We hang a sheet-steel box with two motor drives on the back of a machine column and need a pair of spacers to hold it off. Measure from the middle of the box's back, x up and y across. The box is 632 mm high and 230 wide, of 2 mm sheet, and weighs about 12 kg. Four M6 x 30 screws go from inside the box into threads in the column's 6 mm wall, at x ±275, y ±90, two through each spacer. They must use the full wall. Behind the box we want at least 15 mm of open depth, so that warm air can rise and two cable grommets have room. The grommets take up y -31 to 31 near x 212. Indoor use. 40 pieces a year.

The screw sets the upper limit on depth: 30 mm, less 2 of sheet and 6 of wall, leaves 22. I take 20, which meets the 15 asked for and lets the screw end 2 mm beyond the wall.

A plain flat bar does this. I saw 30 x 20 mm aluminium bar to 632 mm, the full height of the box, so the thin back is supported from end to end. Set upright at y ±90, the two bars leave a channel 150 mm wide, open at top and bottom, and stay well clear of the grommets. Each has two 6.6 mm holes, 550 mm apart. The screws carry only about 30 N each, so strength decides nothing. Aluminium keeps a bar to 1 kg, where steel would be 3. It is painted like its surroundings.

The model, in CadQuery:

```python
"""Box rail, drawn about its own middle line: y = 0 here is y -90 or 90 on the box. z = 0 lies against the box's back, z = -20 against the column."""

import cadquery as cq

BOTH = (-1, 1)
CLEAR = {3: 3.4, 4: 4.5, 5: 5.5, 6: 6.6, 8: 9, 10: 11, 12: 13.5, 16: 17.5}
BOX = (632, 230, 110)
BOX_RAIL_T = 20
BOX_RAIL_W = 30
BOX_SCREWS = [(u * 275, v * 90) for u in BOTH for v in BOTH]

result = (
    cq.Workplane("XY")
    .rect(BOX[0], BOX_RAIL_W)
    .extrude(-BOX_RAIL_T)
    .faces(">Z")
    .workplane(origin=(0, 0, 0))
    .pushPoints([(x, 0) for x, _ in BOX_SCREWS[::2]])
    .hole(CLEAR[6])
)
```
